- Turns endlessly about a vertical axis under a helicopter's nose and carries a camera head through a roll motor.
- Datum: centre of the head; x aft, z up.
- Pan motor above: face at z = 92, M3 threads at (±7, ±16), 10 mm bore for a cable.
- Roll motor: 46 mm across, on the x axis from x = 61 to its mounting face at 83; M3 threads at y ±16, z ±7; 10 mm bore; lead at z = −18.
- Moving parts to clear: the head's rear, a 52 mm radius; the roll hub, 44 mm across, x 55 to 61.
- A 32 mm square controller board goes behind the roll motor, on a cover at x = 123 with screws at y ±24.5.
- Belly skin above: z 76 at the axis, with a slot 26 mm long; z 58 at 60 mm out; z 41 at 95 mm.
- Hanging mass 0.7 kg, centred 25 mm aft, at 14 g. 50 a year.

The pan axis passes through the head's centre, but the roll motor sits behind the head. The arm therefore starts at a neck above, curves over the head and ends in a round pod.

The cable has to follow that curve, from the pan motor's bore to the controller. Powder-printed PA12 gives neck, curved arm, cable way and pod as one piece, with no tool to draw out.

The arm's inner radius is 55 mm, 3 mm clear of the head. It is 24 mm wide and 9 mm thick. A groove 6 mm wide on the inside holds the cable and leaves a 3 mm back.

The neck is 18 mm across with an 11 mm bore, and passes the belly slot with 4 mm to spare at each end. A hard landing bends the arm most where it meets the pod and is 11 mm thick: 96 N × 38 mm over 390 mm³ is about 9 MPa, low for PA12.

The pod is 60 mm across. A 4 mm web carries the motor, and the space behind it takes the controller. Two pillars receive the cover's screws.

CAD program (build123d, mm):

```python
"""Pan arm. Origin at the middle of the camera head; the pod behind it holds roll motor and gimbal controller."""

import math
from build123d import *

GIMBAL_Z = 108
ARM_R, ARM_W, POD_R, POD_X = (55, 64), 24, 30, (63, 123)
YOKE_BACK = 61
BIG_MOTOR = (46, 22, 10, 3, (7, 16))
PAN_Z = 200
MOTOR_LEAD = 18
X, Y, Z = Vector(1, 0, 0), Vector(0, 1, 0), Vector(0, 0, 1)
BOTH = (1, -1)
CUT = Mode.SUBTRACT


def sin(degrees):
    return math.sin(math.radians(degrees))


def cos(degrees):
    return math.cos(math.radians(degrees))


def tan(degrees):
    return math.tan(math.radians(degrees))


def polar(r, degrees, z=0):
    return Vector(r * cos(degrees), r * sin(degrees), z)


def corners(a, b):
    return [(i * a, j * b) for i in BOTH for j in BOTH]


def frame(at, z=Z, x=None):
    """The place with its origin at a point and its z axis one way."""
    z = Vector(z).normalized()
    x = Vector(x) if x is not None else X if abs(z.X) < 0.9 else Y
    return Plane(Vector(at), x - z * x.dot(z), z).location


def outline(points):
    """A face through corners (x, y) or (x, y, radius)."""
    spots, ends, edges = [Vector(p[0], p[1]) for p in points], [], []
    for i, p in enumerate(points):
        here, r = spots[i], p[2] if len(p) > 2 else 0
        back, on = (spots[i - 1] - here).normalized(), (spots[(i + 1) % len(spots)] - here).normalized()
        half = back.get_angle(on) / 2
        ends.append((here + back * (r / tan(half)), here + (back + on).normalized() * (r / sin(half) - r), here + on * (r / tan(half))) if r else (here,))
    for before, corner in zip([ends[-1], *ends], ends):
        if (corner[0] - before[-1]).length > 1e-6:
            edges.append(Edge.make_line(before[-1], corner[0]))
        if len(corner) > 1:
            edges.append(Edge.make_three_point_arc(*corner))
    face = Face(Wire(edges))
    return face if face.normal_at().Z > 0 else -face


def window(x0, x1, y0, y1, r=0):
    return outline([(x0, y0, r), (x1, y0, r), (x1, y1, r), (x0, y1, r)])


def prism(face, low, high, plane=Plane.XY, mode=Mode.ADD):
    extrude(plane.offset(low) * face, high - low, dir=plane.z_dir, mode=mode)


SIDE_VIEW = Plane(Vector(), X, -Y)  # x and z; it is extruded toward -y


def peg(d, at, way, length, mode=Mode.ADD):
    add(Solid.make_cylinder(d / 2, length, Plane(frame(at, way))), mode=mode)


def spun(points, place=Location(), mode=Mode.ADD):
    """Revolves corners (r, z) about the z axis of a place."""
    revolve(place * (Plane.XZ * outline(points)), Axis(place.position, Plane(place).z_dir), mode=mode)


ROLL_WALL = YOKE_BACK + BIG_MOTOR[1]
ALONG_X = frame(Vector(), X)


def arc_band(inner, outer, low, end):
    """Side view of the arm that curves over the head, down to a height and on aft."""
    start = lambda r: Vector(-10, math.sqrt(r * r - 100))
    foot = lambda r, z: Vector(math.sqrt(r * r - z * z), z)
    high = low + outer - inner + 2
    edges = [
        Edge.make_three_point_arc(start(inner), polar(inner, 60), foot(inner, low)),
        *Wire.make_polygon([foot(inner, low), (end, low), (end - 8, high), foot(outer, high)], close=False).edges(),
        Edge.make_three_point_arc(foot(outer, high), polar(outer, 60), start(outer)),
        Edge.make_line(start(outer), start(inner)),
    ]
    return Face(Wire(edges))


POD_SCREWS = 24.5

top, (front, rear) = PAN_Z - GIMBAL_Z, POD_X
with BuildPart() as part:
    prism(arc_band(*ARM_R, 25, ROLL_WALL + 22), -ARM_W / 2, ARM_W / 2, SIDE_VIEW)
    spun([(0, ARM_R[0] + 3), (9, ARM_R[0] + 3), (9, top - 4, 2), (22, top - 4), (22, top), (0, top)])
    spun([(0, front), (POD_R, front, 1.5), (POD_R, rear), (0, rear)], ALONG_X)
    peg(2 * POD_R - 9, X * front, X, ROLL_WALL - front, CUT)
    peg(2 * POD_R - 5, X * rear, -X, rear - ROLL_WALL - 4, CUT)
    peg(BIG_MOTOR[2], X * ROLL_WALL, X, 4, CUT)
    peg(5, (ROLL_WALL, 0, -MOTOR_LEAD), X, 4, CUT)
    for z, y in corners(*BIG_MOTOR[4]):
        peg(3.6, (ROLL_WALL, y, z), X, 4, CUT)
        peg(3.6, (z, y, top), -Z, 4, CUT)
    for side in BOTH:
        peg(7, (ROLL_WALL + 4, side * POD_SCREWS, 0), X, rear - ROLL_WALL - 4)
        peg(2.3, (rear, side * POD_SCREWS, 0), -X, 9, CUT)
    peg(11, Z * top, -Z, top - ARM_R[0] + 1, CUT)  # cable way
    prism(arc_band(ARM_R[0] - 1, ARM_R[0] + 6, 23.5, ROLL_WALL + 16) & window(0, 200, 0, 100), -3, 3, SIDE_VIEW, CUT)

result = part.part
```
